Please design the lug that holds a removable steel skirt under a truck's shelf. Heights are from the floor. The shelf's underside is at 165 mm. The skirt is 5 mm thick, stands upright from 30 to 135, and has two 6.6 mm holes one above the other, at 98 and 120. Safety scanners look out through the 30 mm slot between skirt and shelf, which the lug has to cross, so keep it narrow. At two of the four places a bulkhead stands 10 mm to one side of that hole line, and the lug should join it.

A bumper on the skirt is centred at height 62. If the truck drives against something, up to 3.0 kN comes in there, shared by two lugs. The skirt comes off often, from outside, and nobody can hold a nut behind it. Each truck needs four, so 800 a year.

With no room for a nut, the lug must hold the threads itself. A 20 mm square bar of S235 does this. It is sawn to length, tapped M6 right through at the two heights, and welded under the shelf. Half its width is 10 mm, so the same piece touches the bulkhead where there is one.

It is 130 mm long and reaches down to 35, so it backs the skirt behind the bumper and not only at the screws. With 1.5 kN at height 62, the lever to the shelf is 103 mm. That gives 155 N m on a section modulus of 1,333 mm³, or about 116 MPa, half the yield.

CAD program (FreeCAD, mm):

```python
"""Skirt lug. Hangs under the shelf, with its own Y upright and its Z toward the skirt."""

import FreeCAD as App
import Part
from FreeCAD import Vector

SKIRT_LUG = (20, 130)
SKIRT_SCREW_Z = (98, 120)
SHELF_Z = 165  # the scanners look through the slot between skirt and shelf

SKIRT_LUG_TAPS = [(0, z, SKIRT_LUG[0] / 2) for z in SKIRT_SCREW_Z]

side, length = SKIRT_LUG
lug = Part.makeBox(side, length, side, Vector(-side / 2, SHELF_Z - length, -side / 2))
for start in SKIRT_LUG_TAPS:
    lug = lug.cut(Part.makeCylinder(6 / 2, side, Vector(*start), Vector(0, 0, -1)))

result = lug
Part.show(result)
```
